To change a mower's cutting height, its motor has to slide up and down by 30 mm in a watertight holder, which is this part, at 60,000 a year. From the motor's mounting face, with z up, the motor is 50 mm wide and 49 high, with a 22 mm pilot, four M4 screws on a 36 mm circle and a 43 x 2 O-ring; a blade guard seats at z −4 on three screws 30 mm out, a lifting nut at z 81 on three screws 40 mm out, and a bellows of 92 mm bore grips it from z 68 to 76. It runs in a guide 41 mm long, 70.8 mm wide at the top, before a 1 mm chamfer round its mouth, and tapering 0.5° a side, with two keyways 5.8 mm wide and 75.8 across, whose top it meets at z 68 when lowest; grass and water are below, and a stone can push it up with 97 N.

The motor must stay dry, so the holder is a cup that opens at the top, on the dry side of the bellows, and has only sealed or blind holes in its floor. PA6-GF30 keeps it stiff, and it is injection moulded with 2.8 mm walls.

Its outside has the guide's own 0.5° taper, so it draws from the mould and the clearance is the same all along the guide: 0.4 mm a side when lowest. The taper also means that this grows to 0.66 mm when highest, which I accept. Two 5 mm keys stop it from turning with the motor. The cup reaches 4 mm below the motor's face, so even at the top it fills all 41 mm of guide.

The flange lands on the guide as the lower stop and carries the bellows' collar. The O-ring's groove is 1.5 mm deep, squeezes the ring by a quarter and encloses the shaft's hole and the motor's screws. The guard's screws go into blind bosses.

CAD program (build123d, mm):

```python
"""Motor cup. The origin is on the motor's axis, 62 below its mounting face; z is up."""

import math
from build123d import *

CORNER_R, ROOT_R = 1.5, 1  # in the mouldings: between two walls, and at the root of a rib or boss
PILOT = 3.2
CUT_TRAVEL = 15
GUIDE_TOP, CUP_D, CUP_Z, COLLAR_R = 115, 70, 58, 46
CUP_FLANGE = GUIDE_TOP + CUT_TRAVEL
MOTOR_Z = CUP_Z + 4
CUTTER_PCD = 36
GUARD_SCREW_R = 30
MOTOR_RING = 43
YOKE_Z = 143
YOKE_R = 40


def tan(degrees):
    return math.tan(math.radians(degrees))


def rectangle(x0, x1, y0, y1, r=0):
    return [(x0, y0, r), (x1, y0, r), (x1, y1, r), (x0, y1, r)]


def polar(r, degrees):
    return r * math.cos(math.radians(degrees)), r * math.sin(math.radians(degrees))


def outline(corners, z=0, grow=0):
    """The closed wire through corners (x, y, radius) at height z, grown outward."""
    points, count = [Vector(c[0], c[1], z) for c in corners], len(corners)
    sense = math.copysign(1, sum(points[k - 1].cross(points[k]).Z for k in range(count)))
    ways = [(points[k] - points[k - 1]).normalized() for k in range(count)]
    runs = []
    for k, corner in enumerate(corners):
        a, b = ways[k], ways[(k + 1) % count]
        out = Vector(a.Y + b.Y, -a.X - b.X) * (sense / (1 + a.dot(b)))
        point, turn = points[k] + out * grow, math.atan2(a.cross(b).Z * sense, a.dot(b))
        if len(corner) > 2 and corner[2] and abs(turn) > 1e-4:
            r = max(corner[2] + math.copysign(1, turn) * grow, 0.4)
            leg = r * math.tan(abs(turn) / 2)
            runs.append((point - a * leg, point + (b - a).normalized() * (r / math.cos(turn / 2) - r), point + b * leg))
        else:
            runs.append((point,))
    edges = []
    for run, following in zip(runs, runs[1:] + runs[:1]):
        edges += [Edge.make_three_point_arc(*run)] if len(run) > 1 else []
        edges.append(Edge.make_line(run[-1], following[0]))
    return Wire(edges)


def ruled(*wires):
    return Solid.make_loft(list(wires), ruled=True)


def prism(corners, z0, z1, grow=0, draft=0):
    """The outline from z0 to z1, narrowing toward z1 by the draft angle."""
    if not draft:
        return Solid.extrude(Face(outline(corners, z0, grow)), (0, 0, z1 - z0))
    return ruled(outline(corners, z0, grow), outline(corners, z1, grow - abs(z1 - z0) * tan(draft)))


def section(profile):
    """A sketch of corners (r, z, radius) in the XZ plane."""
    return Face(Plane.XZ * outline(profile))


def turned(profile, at=(0, 0, 0)):
    return Pos(*at) * Solid.revolve(section(profile), 360, Axis.Z)


def pin(x, y, z0, z1, d, draft=0):
    """A round of diameter d at z0 that narrows toward z1."""
    return turned([(0, z0), (d / 2, z0), (d / 2 - abs(z1 - z0) * tan(draft), z1), (0, z1)], (x, y, 0))


def tube(x, y, z0, z1, outside, inside, draft=0.5):
    """A ring that stands on z0 and thins toward z1."""
    lean = abs(z1 - z0) * tan(draft)
    return turned([(inside / 2, z0), (outside / 2, z0), (outside / 2 - lean, z1), (inside / 2 + lean, z1)], (x, y, 0))


def circle_of(r, count, start=0):
    return [polar(r, start + 360 * k / count) for k in range(count)]


def sharp_edges(shape, inside):
    """The edges of a solid at which two faces meet in an inside corner, or in an outside one."""
    sides = {}
    for face in shape.faces():
        for edge in face.edges():
            sides.setdefault(edge, []).append((face.normal_at(edge @ 0.5), edge % 0.5))
    turn = lambda one, other: one[0].cross(other[0]).dot(one[1])
    return ShapeList(edge for edge, pair in sides.items() if len(pair) == 2 and turn(*pair) * (-1 if inside else 1) > 0.3)


def rounded(room, r, mouth):
    """The room of a pocket with its corners rounded, but for those at the height of its mouth."""
    return room.fillet(r, [edge for edge in sharp_edges(room, False) if abs(edge.center().Z - mouth) > 0.01])


def cup_form(top, bottom, grow, draft=0.5):
    """The motor cup's outside with its two keys; the guide has the same taper."""
    return pin(0, 0, top, bottom, CUP_D + 2 * grow, draft) + prism(rectangle(-CUP_D / 2 - 2.5, CUP_D / 2 + 2.5, -2.5, 2.5), top, bottom, grow, draft)


with BuildPart() as cup:
    add(cup_form(CUP_FLANGE, CUP_Z, 0))
    revolve(section([(0, CUP_FLANGE), (COLLAR_R, CUP_FLANGE), (COLLAR_R - 0.1, CUP_FLANGE + 8), (COLLAR_R - 2.2, CUP_FLANGE + 8), (COLLAR_R - 2.4, CUP_FLANGE + 3), (0, CUP_FLANGE + 3)]), Axis.Z)
    fillet(sharp_edges(cup.part, True).filter_by_position(Axis.Z, CUP_FLANGE - 0.1, CUP_FLANGE + 0.1), CORNER_R)
    add([pin(x, y, CUP_FLANGE + 3, YOKE_Z, 8.4, 1) for x, y in circle_of(YOKE_R, 3, 90)])
    fillet(sharp_edges(cup.part, True).filter_by_position(Axis.Z, CUP_FLANGE + 2.9, YOKE_Z), ROOT_R)
    bosses = [pin(x, y, CUP_Z, CUP_Z + 15, 8.4, 1) for x, y in circle_of(GUARD_SCREW_R, 3, 90)]
    add(rounded(pin(0, 0, CUP_FLANGE + 3, MOTOR_Z, CUP_D - 5.6, 0.5), CORNER_R, CUP_FLANGE + 3).cut(*bosses), mode=Mode.SUBTRACT)
    holes = [pin(x, y, YOKE_Z, CUP_FLANGE + 2.4, PILOT, 0.5) for x, y in circle_of(YOKE_R, 3, 90)] + [pin(x, y, CUP_Z, CUP_Z + 12.5, PILOT, 0.5) for x, y in circle_of(GUARD_SCREW_R, 3, 90)]
    holes.append(tube(0, 0, MOTOR_Z, MOTOR_Z - 1.5, MOTOR_RING + 5, MOTOR_RING - 0.4, 2))  # for the O-ring, which encloses the shaft's and the screws' holes
    add(holes + [pin(0, 0, CUP_Z, MOTOR_Z, 22.2), *(pin(x, y, CUP_Z, MOTOR_Z, 4.4) for x, y in circle_of(CUTTER_PCD / 2, 4, 45))], mode=Mode.SUBTRACT)

result = cup.part
```
